- Two of these carry the fixed axle of each free wheel in a turning roll for welding. The wheel, complete with axle, is lowered in from above.
- Mates with the axle: 39.98 mm diameter, 158 mm long, centred between two upright plates whose inner faces are 162 mm apart. The axle's centre is 175 mm above the bracket's base.
- Sits on a plate's inner face. The wheel's retaining rings reach to 55.1 mm from the wheel's middle, and the tyre's side to 50 mm.
- Load: 8.0 kN on each, pointing down and up to 31° off vertical. The axle doesn't turn.
- The two seats of a pair must line up after the bracket is welded.
- Dusty indoor workshop.
- 900 a year.

Lowering the wheel in calls for a seat that is open at the top. The piece is a U, laser-cut from 20 mm S235 and welded to the plate. Its inner face then lies 81 − 20 = 61 mm from the wheel's middle, 5.9 mm clear of the retaining rings.

The seat is cut with stock and milled to 40.1 mm, as a laser edge is too rough for a ground axle. A dummy axle holds each pair in line during welding. The axle bears on 18 mm of the seat, so the pressure is 8,000 / (18 × 40) = 11 MPa.

The force stays within 31° of straight down, so the lower half of the seat takes it. There are 30 mm of steel beneath and 20 mm at each side. Horns rise 16 mm above the axle's centre and keep it from rolling out; 2 mm leads at their tips guide it in.

CAD program (build123d, mm):

```python
"""Axle saddle."""

from build123d import *

SADDLE_T, SADDLE_WIDTH, SADDLE_DROP, SADDLE_HORN, SADDLE_SEAT = 20, 80, 50, 16, 40.1

seat, half, lead = SADDLE_SEAT / 2, SADDLE_WIDTH / 2, 2
with BuildPart() as saddle:
    with BuildSketch():
        Polygon((-half, -SADDLE_DROP), (half, -SADDLE_DROP), (half, SADDLE_HORN), (seat + lead, SADDLE_HORN), (seat, SADDLE_HORN - lead), (seat, 0),
                (-seat, 0), (-seat, SADDLE_HORN - lead), (-seat - lead, SADDLE_HORN), (-half, SADDLE_HORN), align=None)
        Circle(seat, mode=Mode.SUBTRACT)
    extrude(amount=SADDLE_T)

result = saddle.part
```
